Boost air works a turbocharger's bypass by pushing a piston against a spring. This part seals the moving piston to its can. Heights are from the piston's flat face, toward the spring.

- Piston: a cup 50 mm across, moving 10.6 mm toward the spring.
- Can bore: 58 mm.
- The rim is clamped between two steel flanges 1.6 mm apart, centred at 18.7 mm, inside a 69 mm skirt. No sealant.
- Up to 3 bar on the side away from the piston, with air that leaves the compressor at up to 165 °C.
- A knitted aramid ply, 0.25 mm thick, takes the tension. It is formed to this part's shape on the piston side, and its edge is 66 mm across.
- Friction must be low, so that the valve opens at a steady pressure.
- 20,000 a year.

A sliding seal would stick, so I let the rubber roll. It is a top hat whose wall folds into the 4 mm gap between piston and can.

Silicone bears the hot air and stays supple in the cold. It is compression moulded straight onto the ply, which also keeps it from shrinking. Rubber and ply together are 0.8 mm thick, so 0.55 mm of rubber does the sealing and bends easily.

The wall leans outward, from about 26 mm radius at the crown to 27.5 mm at the brim. It therefore clears the piston and leaves the mould freely.

Round the brim runs a bead 2.4 mm wide and 2 mm thick. The flanges squeeze it to 1.6 mm, or 20%, which seals without glue. The bead closes round the ply's edge, so the clamp grips fabric as well as rubber. At 67.8 mm across it drops into the skirt.

The part in CadQuery (millimetres):

```python
"""Diaphragm. A top hat, whose wall rolls between piston and can, with a bead that the crimp squeezes.

Z points toward the spring, and the piston's flat face lies at Z = -64.5.
"""

import math
import cadquery as cq

SHEET = 1.5
CRIMP_D = 72
CRIMP_Z = -42
DIAPHRAGM_T, PLY_T, BEAD_T, BEAD_W, DIAPHRAGM_GRIP = 0.8, 0.25, 2, 2.4, 1.6
PISTON_D = 50
PISTON_Z = -64.5


def outline(corners):
    """The face inside corners (x, y) or (x, y, radius)."""
    points = [c[:2] for c in corners]
    sketch = cq.Sketch().polygon(points + points[:1])
    for x, y, radius in (c for c in corners if len(c) > 2):
        corner = cq.selectors.NearestToPointSelector((x, y, 0))
        sketch = sketch.vertices(corner).fillet(radius).reset()
    return sketch


def turned(corners):
    """Corners (r, z) or (r, z, radius), revolved about Z."""
    return cq.Workplane("XZ").placeSketch(outline(corners)).revolve(360, (0, 0, 0), (0, 1, 0))


def beside(path, gap):
    """The path that runs gap to the left of another."""
    points = [cq.Vector(*p[:2]) for p in path]
    ways = [(b - a).normalized() for a, b in zip(points, points[1:])]
    moved = []
    for corner, point, a, b in zip(path, points, ways[:1] + ways, ways + ways[-1:]):
        way = a + b
        spot = point + cq.Vector(-way.y, way.x) * (gap / (1 + a.dot(b)))
        moved.append((spot.x, spot.y, *(r - gap * math.copysign(1, a.cross(b).z) for r in corner[2:])))
    return moved


def drawn(path, thickness):
    """A round pressing: path is one face of the sheet, and the metal lies to its left."""
    return turned(path + beside(path, thickness)[::-1])


GRIP_Z = CRIMP_Z - 2 * SHEET  # the can's flange on the diaphragm
RIM_R, RIM_Z = CRIMP_D / 2 - SHEET - 0.6, GRIP_Z - DIAPHRAGM_GRIP / 2
DIAPHRAGM = [
    (0, PISTON_Z - DIAPHRAGM_T),
    (PISTON_D / 2 + 0.9, PISTON_Z - DIAPHRAGM_T, 4),
    (PISTON_D / 2 + 2.5, RIM_Z - DIAPHRAGM_T / 2, 1),
    (RIM_R, RIM_Z - DIAPHRAGM_T / 2),
]
PLY = beside([*DIAPHRAGM[:-1], (RIM_R - BEAD_W / 3, DIAPHRAGM[-1][1])], DIAPHRAGM_T - PLY_T)


def make_diaphragm_ply():
    """It carries the pressure, on the piston's side of the rubber, and runs into the bead."""
    return drawn(PLY, PLY_T)


bead = (
    cq.Workplane("XY", origin=(0, 0, RIM_Z - BEAD_T / 2))
    .circle(RIM_R)
    .circle(RIM_R - BEAD_W)
    .extrude(BEAD_T)
)

result = drawn(DIAPHRAGM, DIAPHRAGM_T).union(bead).cut(make_diaphragm_ply())
```
